A hose brings rinse water and spent drying gas from a dryer's bowl to an open drain box. Design the stub that it pushes onto; 150 a year.

- The box's wall is polypropylene, 6.35 mm thick. The stub passes through it square, must not stand out inside, and must not leak.
- The hose is silicone with a 31.75 mm bore. Its end stops 2 mm short of the wall, and a 9 mm wide worm-drive clip sits from 6 to 15 mm off the wall.
- Water in the box stands up to 12.5 mm below the stub's axis. None of it should lie in the stub.
- Flow is up to 7.6 l/min of water, or 200 l/min of gas, at practically no pressure. The bowl runs at up to 82 °C, and traces of dilute acid come along.

The stub needs a welded joint at one end and a firm seat for a clip at the other. Turned from polypropylene rod, it welds to the wall and takes the acid traces.

It is 36.35 mm long: 6.35 mm fills the wall and ends flush inside, and 30 mm stands out. The hose covers 28 mm of that, so the clip has hose on both sides of it. The outside is 31.75 mm, the hose's own bore. With no pressure to push the hose off, a plain surface and the clip are enough. The last 3 mm taper to 29.75 mm so that the hose starts easily.

The bore is 25 mm. Its lowest point is then 12.5 mm below the axis, level with the standing water; a larger bore would hold some. The wall of 3.4 mm backs up the clip when the plastic is warm. Gas moves at 0.0033 m³/s / 0.00049 m² = 7 m/s, which causes hardly any back pressure.

The model, in FreeCAD:

```python
"""Drain box spigot. Welded into the box's wall, for the bowl's hose.

z = 0 is the wall's inner face, and z runs outward to the hose; the wall's outer face is at z = WALL.
"""

import FreeCAD as App
import Part
from FreeCAD import Vector

WALL = 6.35  # 1/4 in polypropylene
SPIGOT_L = 30
SPIGOT_BORE = 25
OUTLET_D = 31.75


def taper_end(d, z, wide, long):
    """A lead-in on the round that ends at z; long is negative if the round lies below."""
    direction = Vector(0, 0, 1 if long < 0 else -1)
    return Part.makeCone(d / 2, d / 2 - wide, abs(long), Vector(0, 0, z + long), direction)


length = WALL + SPIGOT_L
part = Part.makeCylinder(OUTLET_D / 2, length - 3)
part = part.fuse(taper_end(OUTLET_D, length, 1, -3))
part = part.cut(Part.makeCylinder(SPIGOT_BORE / 2, length + 2, Vector(0, 0, -1)))

result = part.removeSplitter()
Part.show(result)
```
